A small mains supply is built on an open chassis, and this part closes its top and both sides. Looking at the front, with the base and front edge as datum, eight M3 standoffs present faces 131 mm apart. They lie 17 and 163 mm back, at heights of 40 and 109 mm on each side.

The chassis is 142 mm high. On the right it already forms a wall up to 32 mm, with its outside 67 mm from the middle; on the left its floor stops 65 mm from the middle. The end panels are 118 mm wide, set 7 mm in from the ends of a 180 mm long case. The part must lift straight off for service and take an M4 earth stud on the right, 90 mm back and 120 mm up. It stands in a workshop among oily hands, and 200 are made a year.

Closing three sides with one sheet needs only two bends and leaves no seam over the live parts. I laser cut it from 1.5 mm DC01 steel, bend it and paint it; steel also takes a clinched earth stud. The earth hole and a 12 mm spot round it on the inside are masked from the paint, so that the stud and the earth ring meet bare metal.

The outside is 134 mm wide, so the inside just meets the standoffs at 131 mm. It is 152 mm high and 180 mm long, so it reaches 7 mm past each panel and shades switches and fuses. The gaps round the panels are 6.5 mm at the sides and 8.5 mm at the top, too narrow for a finger.

The left wall runs down to the base and covers the floor's edge. The right wall stops at 32.5 mm, 0.5 mm above the chassis's own wall, so the part lifts off freely. Its 4 mm holes for M3 screws take up the bending tolerance. Bends have a 1.5 mm inside radius, and all holes lie well clear of them.

The part in CadQuery (millimetres):

```python
"""Sleeve."""

import cadquery as cq

CASE_W = 134
CASE_L = 180
CASE_H = 152
SHEET = 1.5
STANDOFFS = [(y, z) for y in (17, CASE_L - 17) for z in (40, 109)]
SLEEVE_EARTH = (90, 120)
SKIRT_H = 32  # the chassis forms the foot of the right wall


def arch(width, height, radius):
    """A block on the ground with its two long top edges rounded."""
    return (
        cq.Workplane("XY")
        .box(width, CASE_L, height, centered=(True, False, False))
        .edges("|Y and >Z")
        .fillet(radius)
    )


sleeve = arch(CASE_W, CASE_H, 2 * SHEET).cut(
    arch(CASE_W - 2 * SHEET, CASE_H - SHEET, SHEET)
)
sleeve = sleeve.cut(
    cq.Workplane("XY").box(CASE_W, CASE_L, SKIRT_H + 0.5, centered=False)
)

standoff_holes = (
    cq.Workplane("YZ").pushPoints(STANDOFFS).circle(2).extrude(CASE_W, both=True)
)
earth_hole = (
    cq.Workplane("YZ", origin=(CASE_W / 2, 0, 0))
    .moveTo(*SLEEVE_EARTH)
    .circle(2)
    .extrude(-2 * SHEET)
)

result = sleeve.cut(standoff_holes).cut(earth_hole)
```
